- Right-hand upright of an open bookcase. It carries one end of everything inside. 500 a year, for dry rooms with seasonal humidity swings.
- Datum: heights from the case's underside, depths from its front line.
- Bottom and top boards, 18 mm thick, butt against the inner face with mid-planes at 9 and 1,209. Each has three 8 mm dowels at depths 52, 132 and 212, projecting 11 mm.
- A rail above the top has two such dowels at depth 236, heights 1,232 and 1,258.
- A 4 mm back lies at depths 241 to 245, up to height 1,217.5, and reaches 11.5 mm past the inner face.
- Solid strips cover the front edge (from depth 15) and upper edge (from height 1,272). Their tongues are 6 wide and 4 long, centred 9.15 mm from the inner face.
- Four shelves hang on 3 mm wires with 13 mm straight ends, at depths 52 and 212. Normal heights are 249, 489, 729 and 969, resettable in steps of 35 mm or less. Up to 64 N per end, 6 mm off the face, from a loaded shelf; 217 N at each front end when a hand also leans on the shelf's front edge with 250 N.

The panel is 18 mm teak-faced plywood, 230 × 1,272 mm. A solid board this wide would cup as the humidity swings.

All the cuts are gauged from the inner face on a router:

- **Wire holes:** two columns of 31, 3.2 mm wide, from height 159 to 1,059. The 30 mm pitch divides the 240 mm shelf spacing exactly. At 13 mm deep they leave 5 mm of board, so nothing shows outside. The worst wire end presses on its hole with about 11 MPa at the peak under a loaded shelf, and with about 38 MPa when a hand leans on it too. Plywood crushes under a 3 mm pin at roughly 40 MPa, so a hard lean may mark the mouth of the hole; the hole as a whole gives way only at about 380 N.
- **Dowel holes:** 12 mm deep, which gives the dowels 1 mm of glue room and keeps a third of the thickness.
- **Rebate for the back:** 12 mm into the thickness and 4 mm wide. It stops just above the top board, in the cutter's 6 mm radius, so the panel keeps its full thickness beside most of the rail.
- **Edge grooves:** 6.2 mm wide and 4.5 mm deep, with room for glue round the strips' tongues.

The model, in FreeCAD:

```python
"""Right side."""

import FreeCAD as App
import Part
from FreeCAD import Vector

HEIGHT = 1440
DEPTH = 245
LEG_H = 150
BOARD = 18  # teak-faced plywood, bought calibrated within 0.2
BAY, SHELVES = 240, 4
CASE_H = HEIGHT - LEG_H
TOP_Z = BOARD + (SHELVES + 1) * BAY
BEAD_H = 3
MOULDING = 15  # solid wood behind the bead
SHOULDER_Z = CASE_H - BEAD_H
SIDE_H = SHOULDER_Z - MOULDING
GROOVE_W = 6.2
STUB_GROOVE = 4.5
FLUSH = 0.3  # lippings and caps go on so much proud of their panels, and are then sanded level
MOULDING_W = BOARD + FLUSH  # side lippings and caps go on flush inside; their outside is drawn unsanded
CUTTER_R = 6  # left where a rebate, tongue or recess stops
BACK_T = 4
REBATE = 12
BACK_Y = DEPTH - BACK_T
WIRE_Y, WIRE_SPAN = 52, 160  # front column of holes, and from there to the rear one
WIRE_IN = 13
HOLE_D, HOLE_PITCH, HOLE_Z, HOLE_ROWS = 3.2, 30, 159, 31
DOWEL_D = 8
FACE_BORE = 12
DOWEL_YS = [WIRE_Y + n * WIRE_SPAN / 2 for n in range(3)]
DOWEL_ZS = [BOARD / 2, TOP_Z - BOARD / 2]
RAIL_Y = DEPTH - BOARD / 2
RAIL_DOWEL_ZS = [14, 40]  # above the top
SIDE_DOWELS = [(y, z) for z in DOWEL_ZS for y in DOWEL_YS] + [(RAIL_Y, TOP_Z + z) for z in RAIL_DOWEL_ZS]
hand = 1
inward = Vector(hand, 0, 0)


def block(x, y, z, thickness, width, height):
    outline = Part.makePolygon([
        Vector(x, y, z),
        Vector(x, y + width, z),
        Vector(x, y + width, z + height),
        Vector(x, y, z + height),
        Vector(x, y, z),
    ])
    return Part.Face(outline).extrude(Vector(thickness, 0, 0))


panel = block(0, MOULDING, 0, hand * BOARD, DEPTH - MOULDING, SIDE_H)

# grooves for lipping and cap, gauged from the inner face
groove_x = hand * MOULDING_W / 2 - GROOVE_W / 2
grooves = [
    block(groove_x, MOULDING, 0, GROOVE_W, STUB_GROOVE, SIDE_H),
    block(groove_x, MOULDING, SIDE_H - STUB_GROOVE, GROOVE_W, DEPTH - MOULDING, STUB_GROOVE),
]
panel = panel.cut(grooves)

# stopped rebate for the back
rebate = block(0, BACK_Y, 0, hand * REBATE, 2 * CUTTER_R, TOP_Z).fuse(
    Part.makeCylinder(CUTTER_R, REBATE, Vector(0, BACK_Y + CUTTER_R, TOP_Z), inward)
)
panel = panel.cut(rebate)

# dowel holes
dowel_holes = [Part.makeCylinder(DOWEL_D / 2, FACE_BORE, Vector(0, y, z), inward) for y, z in SIDE_DOWELS]
panel = panel.cut(dowel_holes)

# two columns of holes for the shelf wires
wire_holes = [
    Part.makeCylinder(HOLE_D / 2, WIRE_IN, Vector(0, y, HOLE_Z + row * HOLE_PITCH), inward)
    for y in (WIRE_Y, WIRE_Y + WIRE_SPAN)
    for row in range(HOLE_ROWS)
]
panel = panel.cut(wire_holes)

result = panel.removeSplitter()
Part.show(result)
```
